A laser scanner of 0.65 kg stands on the sheet deck of a truck's bumper, too low for its scan field. It needs something to raise it.

- The deck is 5 mm thick, and its top is 112 mm above the floor.
- The scanner's base is wanted 120 to 130 mm above the floor.
- The base is 70 × 70 mm with corner radii of 24 mm. Nothing may stand out beyond it.
- Two M5 × 30 screws come up through the deck, 18 mm either side of the scanner's centre. The scanner's threads are 13 mm deep, and at least 8 mm must be used.
- The scanner must not tilt or work loose when the bumper is knocked.
- Dry, dusty halls.
- Two scanners a truck, 600 pieces a year.

The height allows 8 to 18 mm, and the screws narrow it: with 5 mm of deck and 8 to 12 mm in the thread, 13 to 17 mm are left. Plate of 15 mm fits both. It puts the base at 127 mm and 10 mm of screw in the scanner.

A solid plate has two flat faces and can't flex, while a bent bracket would add folds and could spring under a knock. S235 is enough for 0.65 kg, and the pad is laser-cut, drilled, tumbled and painted.

Its outline is 62 × 56 mm with 20 mm corners, so it stays hidden under the scanner all round. The holes are 6.5 mm for the M5 screws, so the deck alone sets the scanner's place.

The model, in FreeCAD:

```python
"""Scanner pad."""

import FreeCAD as App
import Part
from FreeCAD import Vector

SCANNER_PAD = 15
SCANNER_SCREW = 18
SIDES = (-1, 1)

pad = Part.makeBox(62, 56, SCANNER_PAD, Vector(-31, -28, 0))
pad = pad.makeFillet(20, [e for e in pad.Edges if e.BoundBox.ZLength > SCANNER_PAD / 2])

holes = [Part.makeCylinder(6.5 / 2, SCANNER_PAD + 2, Vector(way * SCANNER_SCREW, 0, -1)) for way in SIDES]
pad = pad.cut(holes)

result = pad
Part.show(result)
```
